This piece sits between the two motors of a small robot, lines them up, holds the rear skid and squares the battery. Datum: the middle of the axle, x across, y rearward, z up.

- Plate: underside at z 11, with countersunk 3.4 mm holes at x 0, y 0 and 13. Their 3 x 10 mm screws reach down to z 4.
- Motors: 21 mm cans on the axle, rear faces at x ±3.6, each with a boss 6 mm across and 1.2 high. Two solder tabs stand 2.3 mm out of each rear face, at y -5.5 to -7.5; the block must stay clear of them.
- Skid: a headless M4 x 35 screw. The middle of its rear end is at y 41, z -8.6, and it falls 6 degrees toward the rear.
- Battery: 53 mm wide, front face at y 17, from z 8.2 down to 1.2.
- Floor: z -13 at y 17.

Worst case, a finger on the robot puts 26 N upward on the skid's end and 8 N downward from each motor boss. One piece, used indoors.

One piece with bores in three directions suits printing. I print it solid in ABS with its plate face on the bed, so that spine and fence rise without support.

The spine is 7.2 mm wide and fills the gap between the motors. It ends in front at y -4.6, 0.9 mm short of their solder tabs. One 6.3 mm bore runs right through it and takes both bosses, so the motors share an axis. The skid forms its own thread in a 3.5 mm pilot and bottoms after 10.9 mm, with 1.6 mm of wall beside and below it.

The fence is 40 mm wide, 3 thick and 10 high. Its rear face at y 17 meets the battery over its full thickness, and it spreads the load under the plate.

The skid levers the block about the fence: at most 26 N x 24/17 = 37 N on the front screw, and 53 N with the motor bosses. The 2.4 mm screw pilots are 9 mm deep. The front one opens into the boss bore, but its screw stops 0.85 mm short of it.

The part in OpenSCAD (millimetres):

```openscad
// Skid block.

$fn = 96;

NOSE_UP = 6.5;  // degrees; set by the skid
PLATE_Z = 11;  // underside
TYRE_D = 30;
MOTOR_X = 19.6;  // from the middle of the robot to the can's front
MOTOR_L = 16;
BOSS_D = 6;
SKID_D = 4;
SKID_L = 35;
SKID_ROUND = 0.7;
SKID_PILOT = 3.5;  // the screw forms its own thread in the block, which locks it, and bottoms there
SKID_Y = 41;  // the screw's rear end
SKID_SLOPE = 6;  // degrees to the plate
SKID_TILT = NOSE_UP + SKID_SLOPE;
SKID_HIGH = SKID_ROUND * (1 - sin(SKID_TILT)) + (SKID_D / 2 - SKID_ROUND) * cos(SKID_TILT);  // of that end's middle, as its rim touches the floor
SKID_Z = (SKID_HIGH - TYRE_D / 2 + SKID_Y * sin(NOSE_UP)) / cos(NOSE_UP);
SPINE_W = 2 * (MOTOR_X - MOTOR_L);
SPINE_FRONT = -4.6;
SPINE_WALL = 1.6;
FENCE_Y = TYRE_D / 2 + 2;  // its rear face: wherever the battery sits sideways, it stays behind the tyres
FENCE_W = 40;
FENCE_T = 3;
FENCE_H = 10;
BLOCK_SCREWS = [[0, 0], [0, 13]];
BLOCK_PILOT = 2.4;
BLOCK_PILOT_DEPTH = 9;
BLOCK_PLAY = 0.3;
BLOCK_ROUND = 2;
BLOCK_LEAD_IN = 0.4;

free = (SKID_Y - FENCE_Y) / cos(SKID_SLOPE);  // the length of the skid that stands out
low = SKID_Z + free * sin(SKID_SLOPE) - SKID_D / 2 - SPINE_WALL;
boss = (BOSS_D + BLOCK_PLAY) / 2;
eps = 0.01;

// Side view, x along the robot and y up; only the two lower front corners are round.
module spine_profile() {
    spare = 4 * BLOCK_ROUND;
    intersection() {
        offset(r = 2 * BLOCK_ROUND) offset(delta = -2 * BLOCK_ROUND)
            polygon([
                [SPINE_FRONT, PLATE_Z + spare],
                [SPINE_FRONT, -boss],
                [SKID_Y - SKID_L - SPINE_WALL, low],
                [FENCE_Y + spare, low],
                [FENCE_Y + spare, PLATE_Z + spare]
            ]);
        translate([SPINE_FRONT - 1, low - 1])
            square([FENCE_Y - SPINE_FRONT + 1, PLATE_Z - low + 1]);
    }
}

// Top view, with round front corners and fillets towards the spine.
module fence_profile() {
    front = FENCE_Y - FENCE_T;
    difference() {
        translate([-FENCE_W / 2 + BLOCK_ROUND, front + BLOCK_ROUND])
            offset(r = BLOCK_ROUND)
                square([FENCE_W - 2 * BLOCK_ROUND, FENCE_T]);
        translate([-FENCE_W / 2 - 1, FENCE_Y])
            square([FENCE_W + 2, FENCE_T + 2 * BLOCK_ROUND]);
    }
    fillet_x = SPINE_W / 2 + BLOCK_ROUND;
    difference() {
        translate([-fillet_x, front - BLOCK_ROUND])
            square([2 * fillet_x, BLOCK_ROUND + FENCE_T / 2]);
        for (side = [-1, 1])
            translate([side * fillet_x, front - BLOCK_ROUND])
                circle(BLOCK_ROUND);
    }
}

// Goes down from z = 0, with a 45 degree lead-in.
module hole(r, depth) {
    rotate_extrude()
        polygon([
            [0, -depth],
            [r, -depth],
            [r, -BLOCK_LEAD_IN],
            [r + BLOCK_LEAD_IN, 0],
            [r + BLOCK_LEAD_IN, 1],
            [0, 1]
        ]);
}

difference() {
    union() {
        rotate([90, 0, 90])
            linear_extrude(height = SPINE_W, center = true)
                spine_profile();
        translate([0, 0, PLATE_Z - FENCE_H])
            linear_extrude(height = FENCE_H)
                fence_profile();
    }
    for (side = [-1, 1])
        rotate([0, side * 90, 0])
            translate([0, 0, SPINE_W / 2])
                hole(boss, SPINE_W / 2 + eps);
    translate([0, SKID_Y, SKID_Z])
        rotate([-90 - SKID_SLOPE, 0, 0])
            translate([0, 0, -free])
                hole(SKID_PILOT / 2, SKID_L - free);
    for (p = BLOCK_SCREWS)
        translate([p[0], p[1], PLATE_Z])
            hole(BLOCK_PILOT / 2, BLOCK_PILOT_DEPTH);
}
```
